We need the body that joins the two plastic ends of a bench water bath and carries its steel tank. Measure x to the right and y to the rear from the tank's centre, z from the bench, in mm.

- Tank: its lip, 324 wide outside, comes down to z 250 along both sides. The body below is 302 wide. M4 screws pull it down at x ±40, y ±60.
- End panels: from y ±240. Their hollows are 328.5 wide, with 51 mm lower corners rising from z 3; their lower walls reach z 19, and their top walls come down to z 246. Screw seats at y ±252: x ±149, z 120 and 202; x ±70, z 35.
- Bridge: hooks 11 x 2 enter the left side at y 155 and 215, z 240. An M4 screw enters the right at y 151, z 235. The front hook or the screw may be pulled up with 200 N.
- Lid hinges, both sides: y -155 and -215, 13 long, 5.5 deep.
- A hose clip at x -40, y -142 is closed from below.

The full bath weighs 380 N. Make 2,000 a year.

A full tank has to hang between two plastic ends, so I fold a channel from 1 mm galvanised steel. It is laser-cut, so changes need no dies, and powder-coated with the screw seats left bare.

- **Ledges:** the side walls turn in by 10 mm at the top. The lip stands only 2 mm inside the outer face, so 380 N / (2 x 479 mm) = 0.4 N/mm hardly bends them. They lie 0.1 mm low to leave room for paint.
- **Corners:** the channel is 328 mm wide. Its lower corners have a 38 mm radius, as square ones would strike the panels' round hollows.
- **Ends:** flanges 24 mm deep take the panel screws. They stand at the sides and on the floor only, which leaves the tank's ends free.
- **Bridge:** slots of 13 x 2.8 mm give the hooks 2 mm of play in length and 0.8 mm in height. The right side has a 5.4 mm hole for a pressed-in M4 nut, because the tank blocks the inside.
- **Hatch:** an opening of 130 x 90 mm lets pliers reach the hose clip.

CAD program (CadQuery, mm):

```python
"""Casing."""

import math

import cadquery as cq

SHEET = 1.0
THICK = 2.0
PAINT = 0.1  # room for the powder coat
WIDE = 5.5
CLINCH = {3: 4.2, 4: 5.4}  # holes for self-clinching nuts and standoffs
RIM_Z = 255
LIP = 5
SADDLE_Y = 60
SADDLE_SCREW_X = 40
CASE_X, CASE_Y, CASE_Z, CASE_R, CASE_TOP = 164, 252, 19.5, 38, RIM_Z - LIP - PAINT
CASE_LEDGE, CASE_FLANGE, SEAM = 10, 24, 0.3
PANEL_TOP = CASE_TOP - 0.5  # the rim lies on the steel ledges, clear of the end panels
SLOT_YS, SLOT_L, SLOT_H = (155, 215), 13, 5.5
PANEL_SCREWS = [(s * x, z) for s in (-1, 1) for x, z in ((149, 120), (149, 202), (70, 35))]
PANEL_SCREW_HOLE = 3.9
PANEL_Y = 240
PANEL_DEPTH = 30
PANEL_WALL = 3
DRAIN_X = -130
DRAIN_Z = 37
KEYHOLE_DEPTH = 14
HOSE_R = 60
HOSE_TURN = math.radians(90)
HOSE_END = 38
SOCKET_Y = -PANEL_Y - PANEL_DEPTH + KEYHOLE_DEPTH
HOSE_AT = cq.Vector(DRAIN_X, SOCKET_Y + 16, DRAIN_Z)
HOSE_WAY = cq.Vector(math.sin(HOSE_TURN), math.cos(HOSE_TURN), 0)
HOSE_TO = (
    HOSE_AT
    + cq.Vector(HOSE_R, HOSE_END, 0)
    + cq.Vector(-math.cos(HOSE_TURN), math.sin(HOSE_TURN), 0) * HOSE_R
    + HOSE_WAY * HOSE_END
)
ELBOW_CLIP, HATCH = HOSE_TO - HOSE_WAY * 8, (130, 90)  # the hatch is centred under this clip
HOOK_DROP = 18
HOOK_SLOT = THICK + 0.8
HOOK_Z = RIM_Z + 1.5 * THICK - HOOK_DROP
BRIDGE_SCREW_Y, BRIDGE_SCREW_Z = 151, 235


def strip(points, t, radii={}):
    """Section of a folded sheet: one face runs through the points and the metal lies to its left.
    Inside radii are one thickness, except at the corners named in radii."""
    face = [cq.Vector(*p) for p in points]
    left = [cq.Vector(0, 0, 1).cross(b - a).normalized() for a, b in zip(face, face[1:])]
    back = [p + (a + b) * (t / (1 + a.dot(b))) for p, a, b in zip(face, [left[0], *left], [*left, left[-1]])]
    section = cq.Sketch().polygon([*face, *back[::-1], face[0]])
    for k in range(1, len(face) - 1):
        inside, outside = (back[k], face[k]) if left[k - 1].cross(left[k]).z > 0 else (face[k], back[k])
        r = radii.get(k, t)
        for corner, radius in ((inside, r), (outside, r + t)):
            nearest = cq.selectors.NearestToPointSelector(corner.toTuple())
            section = section.reset().vertices(nearest).fillet(radius)
    return section.reset()


ledge, seam, flat = CASE_X - CASE_LEDGE, PANEL_Y - SEAM, CASE_Y - 2 * SHEET

# one quarter of the channel
channel = strip(
    [(0, CASE_Z), (CASE_X, CASE_Z), (CASE_X, CASE_TOP), (ledge, CASE_TOP)], SHEET, {1: CASE_R - SHEET}
)
casing = cq.Workplane("XZ").placeSketch(channel).extrude(-flat)

# the ends go inside the panels
casing = casing.cut(
    cq.Workplane("XY", origin=(CASE_X, CASE_Y, PANEL_TOP)).box(
        3 * CASE_LEDGE, 2 * (CASE_Y - seam), 2 * (PANEL_WALL + 1)
    )
)

# screw flanges
side_flange = strip([(CASE_X, seam), (CASE_X, CASE_Y), (CASE_X - CASE_FLANGE, CASE_Y)], SHEET)
floor_flange = strip([(seam, CASE_Z), (CASE_Y, CASE_Z), (CASE_Y, CASE_Z + CASE_FLANGE)], SHEET)
casing = (
    casing.union(cq.Workplane("XY", origin=(0, 0, 108)).placeSketch(side_flange).extrude(106))
    .union(cq.Workplane("YZ").placeSketch(floor_flange).extrude(80))
    .mirror("YZ", union=True)
    .mirror("XZ", union=True)
)

# notches for a lid's hinges
casing = casing.cut(
    cq.Workplane("XY")
    .pushPoints([(s * CASE_X, -y, CASE_TOP) for s in (-1, 1) for y in SLOT_YS])
    .box(5, SLOT_L, 2 * SLOT_H)
)

# slots for the bridge's hooks
casing = casing.cut(
    cq.Workplane("XY").pushPoints([(-CASE_X, y, HOOK_Z) for y in SLOT_YS]).box(5, SLOT_L, HOOK_SLOT)
)

# panel screws
casing = casing.cut(
    cq.Workplane("XZ").pushPoints(PANEL_SCREWS).circle(PANEL_SCREW_HOLE / 2).extrude(CASE_Y, both=True)
)

# saddle screws and hatch in the floor
casing = casing.cut(
    cq.Workplane("XY", origin=(0, 0, CASE_Z))
    .rarray(2 * SADDLE_SCREW_X, 2 * SADDLE_Y, 2, 2)
    .circle(WIDE / 2)
    .extrude(SHEET)
).cut(
    cq.Workplane("XY", origin=(ELBOW_CLIP.x, ELBOW_CLIP.y, CASE_Z))
    .rect(*HATCH)
    .extrude(SHEET)
    .edges("|Z")
    .fillet(15)
)

# bridge screw
casing = casing.cut(
    cq.Workplane("YZ", origin=(CASE_X, BRIDGE_SCREW_Y, BRIDGE_SCREW_Z)).circle(CLINCH[4] / 2).extrude(-SHEET)
)

result = casing
```
